On a spraying robot each upright spray pipe, 20 mm across and 3.3 kg with its nozzles, is held near its middle by a bought plastic pipe clamp, and the clamp needs a firm seat on the frame. The frame there is a level square tube of 30 mm, and the pipe's axis must stand 28 mm behind the tube's rear face. The clamp is 30 mm high, 50 mm wide and 36 mm deep, with the pipe in the middle of its depth, and is held by two M6 x 45 screws side by side, 33 mm apart. Rough paths may shake the pipe with 100 N. Two to a robot makes twenty a year, in wet air with crop chemicals.

Half of the clamp's depth is 18 mm, so 10 mm remains between clamp and tube. That sets the thickness of a flat steel pad, which is welded on. Bolts through the tube would squeeze its walls.

The M6 x 45 screws pass 36 mm of clamp and have 9 mm left. That is one and a half diameters of thread in the pad, and the tips stop 1 mm short of the tube. The threads go right through, which is simpler to tap than blind holes.

The pad is 56 mm wide, 3 mm past the clamp at each end, so the end welds stay clear of the plastic. At 30 mm it is as high as the tube, and its long edges meet the tube's rounded corners, where the weld finds a groove. Mild steel is ample for 100 N. The blank is laser-cut without its holes: an M6 thread needs a 5 mm core, half the plate's thickness, and a laser leaves so narrow a hole rough and hard for the tap. The two holes are drilled 5 mm and tapped M6. The model shows them at the thread's full 6 mm, so they must not be cut from it.

The model, in CadQuery:

```python
"""Clamp pad. Its face on the tube is z = 0; z points to the rear, and x up."""

import cadquery as cq

CLAMP_PAD_T = 10
CLAMP_SPAN = 33
SIDES = (-1, 1)


def make_clamp_pad():
    return (
        cq.Workplane("XY")
        .rect(30, 56)
        .extrude(CLAMP_PAD_T)
        .edges("|Z")
        .fillet(3)
        .cut(
            cq.Workplane("XY")
            .pushPoints([(0, side * CLAMP_SPAN / 2) for side in SIDES])
            .circle(6 / 2)
            .extrude(CLAMP_PAD_T)
        )
    )


result = make_clamp_pad()
```
